- Open water reserve of a chiller: at least 15 L at the upper mark, level readable from the front.
- Datum, in mm: x from a partition, y from the cabinet's back, z from the shelf below.
- Room, including 5 mm of foam: x 0 to 173, y 120 to 914, z 50 to 300; filler and level display may reach beyond.
- Filler neck, 80 outside with a 73 spigot, welded on: shoulder centred at (71.5, 898, 321), leaning 28° forward.
- Front window, 40 × 111, centred at x 71.5, z 200, starting at y 958. Upper mark at z 238.5.
- Openings of 30: top at (126, 560) for the return and (56.5, 300) for a float switch; floor at (132.5, 272) for the outlet.
- Two supports beneath, at y 380 and 790, their tops at z 58.5.
- Tap or deionised water, 15% glycol, 5 to 40 °C. 2,000 a year.

A long, narrow hollow body with a slanting filler and a level display suits rotational moulding: one closed HDPE shell, with no seam of its own under water and a simple mould for this volume.

The body is 152 × 745 × 205 mm with a 3.5 mm wall. Inside, about 0.105 m² times 171.5 mm of depth gives 18 L at the upper mark.

Instead of a sight tube, a nose 32 mm wide grows from the front wall into the window. Natural HDPE is translucent enough to show the water line in it.

Long flat sides would bulge under water, so each has four upright flutes, 8 mm deep. The top and bottom edges have a 12 mm radius, which lets the powder build an even wall. The filler stub is moulded shut and opened afterwards. The three 30 mm holes are drilled in a jig, because their places must match the pipes.

The part in CadQuery (millimetres):

```python
"""Tank. Holds 18 litres at the upper mark.

Here x runs from the cabinet's middle and z from the floor: the brief's datum lies at x 13.5, y 0, z 736.5.
"""

from math import cos, radians, sin
import cadquery as cq

DEPTH = 970
HEIGHT = 1080
PORT_X = 139.5
DRAIN_X = 98.5
GAUGE_Z = (877, 996)
CREASE_Y = 860
SLOPE_ANGLE = 28
SLOPE = cq.Plane((0, CREASE_Y, HEIGHT), (-1, 0, 0), (0, sin(radians(SLOPE_ANGLE)), cos(radians(SLOPE_ANGLE))))
NECK_X, NECK_D = 85, 80
NECK_SEAT = -8
CAP_AT = cq.Plane(SLOPE.toWorldCoords((-NECK_X, -44, 6)), SLOPE.xDir, SLOPE.zDir)
PUMP_X = DRAIN_X
PUMP_Y = 190
INLET_ANGLE = 60
ELBOW_R = 95
RISER_X, RISER_Y = PUMP_X + ELBOW_R * cos(radians(INLET_ANGLE)), PUMP_Y + ELBOW_R * sin(radians(INLET_ANGLE))
TANK_X, TANK_Y, TANK_Z, TANK_R, TANK_BLEND, TANK_WALL = (25, 177), (155, 900), (800, 1005), 12, 3, 3.5
NOSE_W = 32
NOSE_Z = (GAUGE_Z[0] + 8, GAUGE_Z[1] - 7)
DIP_Y = 560
LEVEL_XY = (70, 300)
TANK_HOLE = 30
SPIGOT_HOLE = 30
TANK_FLUTES = 4
FLUTE_PITCH = 130


def row(count, pitch):
    return [(k - (count - 1) / 2) * pitch for k in range(count)]


def blend(body, tool, radius):
    """Joins tool to body and rounds the edges where the two meet."""
    solids = body.val(), tool.val()

    def shared(edge):
        middle = cq.Vertex.makeVertex(*edge.positionAt(0.5).toTuple())
        return all(middle.distance(solid) < 0.01 for solid in solids)

    return body.union(tool).edges().filter(shared).fillet(radius)


def tank_body(wall):
    """What lies deeper than wall under the tank's skin: fluted sides, the filling stub, and a nose that shows the level."""
    flutes = [sum(TANK_Y) / 2 + y for y in row(TANK_FLUTES, FLUTE_PITCH)]
    sides = [
        [(x, TANK_Y[0]), *[(x + way * deep, y + dy) for y in flutes for deep, dy in ((0, -24), (8, 0), (0, 24))], (x, TANK_Y[1])]
        for x, way in zip(TANK_X, (1, -1))
    ]
    plan = cq.Wire.makePolygon([cq.Vector(x, y, 0) for x, y in sides[1] + sides[0][::-1]], close=True)
    plan = plan.fillet2D(18, plan.Vertices())
    if wall:
        plan = plan.offset2D(-wall)[0]
    body = (
        cq.Workplane("XY")
        .add(plan)
        .toPending()
        .extrude(TANK_Z[1] - TANK_Z[0] - 2 * wall)
        .translate((0, 0, TANK_Z[0] + wall))
        .faces("|Z")
        .edges()
        .fillet(TANK_R - wall)
    )
    neck = cq.Workplane(CAP_AT).workplane(offset=-100).circle(NECK_D / 2 - wall).extrude(100 + NECK_SEAT)
    body = blend(body, neck, TANK_BLEND + wall)
    nose_y = TANK_Y[1] - 40
    nose = (
        cq.Workplane("XY", origin=(NECK_X, nose_y, NOSE_Z[0] + wall))
        .box(
            NOSE_W - 2 * wall,
            DEPTH - 2 - wall - nose_y,
            NOSE_Z[1] - NOSE_Z[0] - 2 * wall,
            centered=(True, False, False),
        )
        .edges()
        .fillet(14 - wall)
    )
    return blend(body, nose, TANK_BLEND + wall)


openings = (
    cq.Workplane("XY", origin=(0, 0, TANK_Z[1]))
    .pushPoints([(PORT_X, DIP_Y), LEVEL_XY])
    .circle(TANK_HOLE / 2)
    .extrude(-5)
)
outlet = cq.Workplane("XY", origin=(RISER_X, RISER_Y, TANK_Z[0])).circle(SPIGOT_HOLE / 2).extrude(5)

result = tank_body(0).cut(tank_body(TANK_WALL)).cut(openings).cut(outlet)
```
